Inner half of the left leg of a standing 250 g figure; for a moment one leg may carry all of it, 2.5 N. The leg's seam is an upright plane 19.5 mm from the figure's middle. Heights are over the table; fore and aft count from the hip's centre.

- Torso: a front and a back half that part at the hip's centre, so the leg goes into the back one from the front. Across both runs a 1.8 mm shelf, underside 62 high, which its draft thickens to 1.93 mm at 5 fore and aft, with a notch 7.2 fore and aft, 12.4 to 19.6 from the middle. A screw boss faces forward, 16 from the middle, 68.4 high, 6 behind.
- Outer half: 4.1 mm bosses, 1 past the seam, at 42.4 high (0 aft) and 55.5 high (1.5 aft). At the ankle, a screw well whose foot bears on the outer face of the boot's tongue, with a seat 4.3 wide and 1 deep for a boss of this half.
- Boot: its top carries the leg, 22.3 high at the hip's centre and rising forward at 11 degrees. From it stands an upright tongue 1.8 thick and 14 wide, centred 1 outward of the seam, with a 4.3 mm eye at 28.7 high, 6 aft. A screw from the outside must clamp it.
- All screws are 2 x 6 mm.
- Stay within 18.5 mm of the seam, so the legs don't touch.
- 50,000 a year.

This half ties torso, leg and boot together, so both joints are moulded into it. At the top, a 7 mm neck passes the notch, and jaws 1.9 mm apart grip the shelf, with a 12 mm wide head above it. The shelf carries the weight. One screw through a 1.8 mm lug only keeps the key from sliding out. The key is hollow, with 1.6 mm walls like the rest of the leg, so it doesn't sink.

At the ankle a boss goes through the tongue's eye, and a cross of ribs backs the tongue. The boss ends 0.2 mm short of its seat, so the screw's force goes into the tongue and not into the boss.

Two screw wells open on the inner side, where they show least, and their feet locate the outer half's bosses. The ankle reaches about 17 mm from the seam. The piece is injection moulded in ABS.

The part in CadQuery (millimetres):

```python
"""Left leg inner. It is built as the right leg's half, with x outward from the seam, and mirrored at the end, so that x then points to the figure's middle.
y counts forward from the hip's centre, z up from the table."""

import math
import cadquery as cq

DRAFT = 1.0
BOSS_DRAFT = 0.9
WELL_DRAFT = 0.7
LEAST_DRAFT = 0.6
SKIN_DRAFT = 1.5
PLAY = 0.1
LEAD_IN = 0.3
PILOT_D, PILOT_DEPTH, CLEARANCE_D = 1.6, 5.4, 2.4
BOSS_D = 4.1
WELL_D, WELL_BOSS_D, WELL_FLOOR = 4.6, 7.0, 1.4
SPIGOT, SPIGOT_SEAT_D = 1.0, 4.3  # each boss nests in the foot of its well and locates the halves
LUG_THICK = 1.8
LUG_HALF = 2.3
HIP_Z = 62.0
HIP_SHELF = 1.8
HIP_KEY, HIP_HEAD, HIP_SCREW = (7.0, 7.0), (12.0, 2.0), (16.0, 68.4)
LIMB_WALL = 1.6
LEG_X, BOOT_X = 19.5, 20.5
DECK_Z, DECK_SLOPE = 22.3, 11.0
THIGH = ((-10.5, 50.2, 7, 49.4, 9.2, 7.1, 3.2), (-9.7, 56, 7, 55.8, 9.2, 5.7, 3.2), (-8.4, HIP_Z - 0.5, 7, HIP_Z - 0.5, 9, 4.2, 3.2))
KNEE = ((-8.8, 45, 4, 45, 7, 5, 3.2), (-8.8, 49, 4, 49, 7, 5, 3.2), (-8.8, 53, 4, 53, 7, 5, 3.2))
SHIN = ((-18.3, DECK_Z - 18.3 * math.tan(math.radians(DECK_SLOPE)), 10, DECK_Z + 10 * math.tan(math.radians(DECK_SLOPE)), 12.6, 14.2, 3),
        (-20, 21, 12, 28.6, 14, 16, 3), (-17.5, 35, 11, 36.4, 13.2, 13.1, 3), (-15.5, 43, 9.7, 43, 12.7, 11.3, 3),
        (-13.3, 46.6, 7.8, 46, 12, 9.2, 3), (-11, 49.2, 5.6, 48.2, 10, 7, 3))
KNEE_TAB = (6.6, 7.8, 45.0, 51.0)  # width, front, bottom, top
ANKLE_Y, ANKLE_Z, ANKLE_D = -6.0, 28.7, 13.5
ANKLE_FACE = (-15.8, 8.0)  # inner disc: place and lean
KNEE_SCREW = (0.0, 42.4)
THIGH_SCREW = (-1.5, 55.5)
TONGUE = (1.8, 14.0)
TONGUE_RIBS = (7.0, 1.0)


def tan(degrees):
    return math.tan(math.radians(degrees))


def both_sides(half):
    """The symmetric outline of which these corners are the right half."""
    return [*half, *((-x, z) for x, z in reversed(half))]


def drawn_in(corners, distance):
    """The outline of these counterclockwise corners with every edge moved inward, and its corners kept sharp."""
    points, out = [cq.Vector(*c) for c in corners], []
    for before, at, after in zip([points[-1], *points[:-1]], points, [*points[1:], points[0]]):
        a, b = (at - before).normalized(), (after - at).normalized()
        share = distance / (1 + a.dot(b))
        out.append((at.x - (a.y + b.y) * share, at.y + (a.x + b.x) * share))
    return out


def arch(a, b, rise, fullness, draft):
    """A superelliptic arch from a to b that rises by the vector rise, and leans in from both feet by the draft."""
    middle, out, half = (a + b) * 0.5, (a - b).normalized(), (a - b).Length / 2
    lean = min(tan(draft) * rise.Length, 0.6 * half)
    turns = [k * math.pi / 400 for k in range(401)]
    heights = [abs(math.sin(t)) ** (2 / fullness) if 0 < k < 400 else 0 for k, t in enumerate(turns)]
    fine = [middle + out * ((half - lean * h) * math.copysign(abs(math.cos(t)) ** (2 / fullness), math.cos(t))) + rise * h for t, h in zip(turns, heights)]
    run = [0.0]
    for p, q in zip(fine, fine[1:]):
        run.append(run[-1] + (q - p).Length)
    points = [a]
    for k in range(1, 12):
        s = run[-1] * k / 12
        i = sum(r <= s for r in run) - 1
        points.append(fine[i] + (fine[i + 1] - fine[i]) * ((s - run[i]) / (run[i + 1] - run[i])))
    points.append(b)
    ways = [(rise * way - out * lean).normalized() * (run[-1] / 12) for way in (1, -1)]
    return cq.Edge.makeSpline(points, tangents=ways, parameters=[float(k) for k in range(13)], scale=False)


def even(rows, step):
    """Rows at even steps, on curves that pass through the given ones and never overshoot them."""
    gaps = [max(math.dist(a[:2], b[:2]), math.dist(a[2:4], b[2:4]), abs(a[4] - b[4])) for a, b in zip(rows, rows[1:])]
    rates = [[(v - u) / h for u, v in zip(a, b)] for a, b, h in zip(rows, rows[1:], gaps)]
    slopes = [rates[0], *([2 * p * q / (p + q) if p * q > 0 else 0 for p, q in zip(a, b)] for a, b in zip(rates, rates[1:])), rates[-1]]
    out, count = [], max(round(sum(gaps) / step), 3)
    for i in range(count + 1):
        s, k = i * sum(gaps) / count, 0
        while k < len(gaps) - 1 and s > gaps[k]:
            s, k = s - gaps[k], k + 1
        t, h = s / gaps[k], gaps[k]
        out.append([(1 + 2 * t) * (1 - t) ** 2 * a + t * (1 - t) ** 2 * h * p + t * t * (3 - 2 * t) * b + t * t * (t - 1) * h * q
                    for a, b, p, q in zip(rows[k], rows[k + 1], slopes[k], slopes[k + 1])])
    return out


def inset(rows, wall):
    """The rows of the room that a wall of that thickness leaves inside, with both ends closed."""
    out, last = [], len(rows) - 1
    for k, row in enumerate(rows):
        before, after = rows[max(k - 1, 0)], rows[min(k + 1, last)]
        a, b = cq.Vector(*row[:2]), cq.Vector(*row[2:4])
        step_a = cq.Vector(*after[:2]) - cq.Vector(*before[:2])
        step_b = cq.Vector(*after[2:4]) - cq.Vector(*before[2:4])
        across = (b - a).normalized()
        along = cq.Vector(-across.y, across.x) * math.copysign(1, across.cross(step_a + step_b).z)
        run = (step_a + step_b).dot(along) / 2
        slopes = [-step_a.dot(across) / step_a.dot(along), step_b.dot(across) / step_b.dot(along), (after[4] - before[4]) / run, (after[5] - before[5]) / run]
        mean = sum(slopes) / 4
        shift = wall * (1 if k == 0 else -1 if k == last else mean / math.hypot(1, mean))
        less = [wall * math.hypot(1, s) - s * shift for s in slopes]
        a, b = a + across * less[0] + along * shift, b - across * less[1] + along * shift
        out.append((a.x, a.y, b.x, b.y, row[4] - less[2], row[5] - less[3], row[6]))
    return tuple(out)


def half_body(rows, wall=0.0, step=1.6, end_lean=2.0):
    """The inner half of a smooth body through the rows; with a wall, the room inside it, which reaches past the parting."""
    way = cq.Vector(-1, 0, 0)
    laid, past = even(inset(rows, wall) if wall else rows, step), 0.3 + wall / 4
    places = [(cq.Vector(0, r[0], r[1]), cq.Vector(0, r[2], r[3])) for r in laid]
    sections = []
    for k, (row, (a, b)) in enumerate(zip(laid, places)):
        onward = way.cross(b - a).normalized()
        onward = onward * math.copysign(1, onward.dot(places[-1][0] - places[0][0]))
        share = k / (len(laid) - 1)
        rising = way + onward * tan(2.0 * (1 - share) - end_lean * share ** 2)
        a, b = a - rising * past, b - rising * past
        sections.append(cq.Wire.assembleEdges([arch(a, b, rising * (row[4] + past), row[6], SKIN_DRAFT), cq.Edge.makeLine(b, a)]))
    inner_side = cq.Workplane("YZ", origin=(wall / 8, 0, 0)).rect(200, 200).extrude(-60)
    return cq.Solid.makeLoft(sections).intersect(inner_side.val())


def slab(y0, y1, z0, z1, draft, start, reach):
    """A drafted prism on a rectangle parallel to the parting plane, that runs inward."""
    width, height, length = y1 - y0, z1 - z0, reach - start
    less = 2 * length * tan(draft)
    return (
        cq.Workplane("YZ", origin=(-start, (y0 + y1) / 2, (z0 + z1) / 2))
        .rect(width, height)
        .workplane(offset=-length)
        .rect(width - less, height - less)
        .loft(ruled=True)
    )


def cone(x, y, z, radius, end_radius, length):
    """A cone that runs inward from that point."""
    return cq.Workplane(obj=cq.Solid.makeCone(radius, end_radius, length, cq.Vector(x, y, z), cq.Vector(-1, 0, 0)))


def boss(x, y, z, length):
    return cone(x, y, z, BOSS_D / 2, BOSS_D / 2 + length * tan(BOSS_DRAFT), length)


def pilot_hole(x, y, z, depth=PILOT_DEPTH, diameter=PILOT_D):
    """Drafted, and of the pilot's size halfway down the thread."""
    mouth = diameter / 2 + PILOT_DEPTH / 2 * tan(DRAFT)
    return cone(x, y, z, mouth, mouth - depth * tan(DRAFT), depth)


TONGUE_X = BOOT_X - LEG_X
TONGUE_HALF = TONGUE[0] / 2 - (ANKLE_Z - DECK_Z) * tan(LEAST_DRAFT)  # at the eye
ANKLE_JOINT = (TONGUE_X + TONGUE_HALF + SPIGOT, ANKLE_Y, ANKLE_Z)
INNER_LEG_JOINTS = [KNEE_SCREW, THIGH_SCREW]


def ankle_disc(wall=0.0):
    x, lean = ANKLE_FACE
    face = cq.Plane(origin=(x, ANKLE_Y, ANKLE_Z), xDir=(0, 1, 0), normal=(-math.cos(math.radians(lean)), 0, math.sin(math.radians(lean))))
    beyond = cq.Workplane(face).workplane(offset=-wall).rect(50, 50).extrude(30)
    return cone(-8, ANKLE_Y, ANKLE_Z, ANKLE_D / 2 + 0.2 - wall, ANKLE_D / 2 - 0.1 - wall, 12).cut(beyond)


def leg_body(wall=0.0):
    knee = KNEE if not wall else tuple((r[0], r[1] + grow, r[2], r[3] + grow, *r[4:]) for r, grow in zip(KNEE, (-2, 0, 2)))
    shin, knee, thigh = (half_body(rows, wall, step) for rows, step in ((SHIN, 1.6), (knee, 3), (THIGH, 3)))
    return cq.Workplane(obj=shin.fuse(knee, thigh, ankle_disc(wall).val()).clean())


def hip_key():
    """Its jaws wedge on the torso's shelf, and its lug is screwed to a boss in the torso's back.."""
    neck, head, low, high = HIP_KEY[1] / 2, HIP_HEAD[0] / 2, HIP_Z - 0.05, HIP_Z + HIP_SHELF + 0.06
    top, lug_top = high + HIP_HEAD[1], HIP_SCREW[1] + LUG_HALF
    half = [(head - 1, HIP_Z - 1), (head - 1, low - LEAD_IN / 2), (head - 1.5, low), (neck, low), (neck, high), (head - 1, high), (head, high + LEAD_IN), (head, top)]
    corners = both_sides(half)
    corners[len(half):len(half) + 1] = [(LUG_THICK - head, top), (LUG_THICK - head, lug_top), (-head, lug_top)]
    key = (
        cq.Workplane("YZ")
        .polyline(corners).close()
        .workplane(offset=-HIP_KEY[0])
        .polyline(drawn_in(corners, HIP_KEY[0] * tan(LEAST_DRAFT))).close()
        .loft(ruled=True)
    )
    eye = cq.Workplane("XZ", origin=(HIP_SCREW[0] - LEG_X, -head, HIP_SCREW[1])).circle(CLEARANCE_D / 2).extrude(-LUG_THICK)
    return key.cut(eye)


# the cross that stiffens the ankle's boss
reach, rib = (size / 2 for size in TONGUE_RIBS)
jaw = TONGUE_X - TONGUE_HALF
cross = slab(ANKLE_Y - reach, ANKLE_Y + reach, ANKLE_Z - rib, ANKLE_Z + rib, -LEAST_DRAFT, -jaw, 18).union(
    slab(ANKLE_Y - rib, ANKLE_Y + rib, ANKLE_Z - reach, ANKLE_Z + reach, -LEAST_DRAFT, -jaw, 18)
)

room = leg_body(LIMB_WALL)
for y, z in INNER_LEG_JOINTS:
    room = room.cut(cone(0, y, z, WELL_BOSS_D / 2, WELL_BOSS_D / 2 + 18 * tan(BOSS_DRAFT), 18))
room = room.cut(boss(*ANKLE_JOINT, 22)).cut(cross)

tab_width, tab_front, tab_bottom, tab_top = KNEE_TAB
piece = (
    leg_body()
    .union(slab(3, tab_front, tab_bottom, tab_top, 2, 0, tab_width / 2 + 0.9))
    .union(hip_key())
    .cut(room)
)

# the core of the hip key
core = HIP_KEY[1] / 2 - LIMB_WALL
piece = piece.cut(slab(-core, core, HIP_Z - 2.4, HIP_Z + HIP_SHELF + 0.6, DRAFT, -1, HIP_KEY[0] - LIMB_WALL))

# wells
for y, z in INNER_LEG_JOINTS:
    piece = piece.cut(cone(-SPIGOT - WELL_FLOOR, y, z, WELL_D / 2, WELL_D / 2 + 14 * tan(WELL_DRAFT), 14))
piece = piece.cut(cq.Workplane("YZ").pushPoints(INNER_LEG_JOINTS).circle(SPIGOT_SEAT_D / 2).extrude(-SPIGOT))
for y, z in INNER_LEG_JOINTS:
    piece = piece.cut(cone(0, y, z, SPIGOT_SEAT_D / 2 + LEAD_IN, SPIGOT_SEAT_D / 2, LEAD_IN))
piece = piece.cut(cq.Workplane("YZ").pushPoints(INNER_LEG_JOINTS).circle(CLEARANCE_D / 2).extrude(-SPIGOT - WELL_FLOOR))

# the ankle's cross and boss run on past the parting
past_parting = cq.Workplane("YZ", origin=(0, ANKLE_Y, ANKLE_Z)).rect(20, 20).extrude(5)
joint_x = ANKLE_JOINT[0]
piece = (
    piece.union(cross.intersect(past_parting))
    .union(boss(joint_x - 2 * PLAY, ANKLE_Y, ANKLE_Z, joint_x))  # stops short of its seat, so that the screw bears on the tongue
    .cut(pilot_hole(*ANKLE_JOINT, 16))
)

result = piece.mirror("YZ")
```
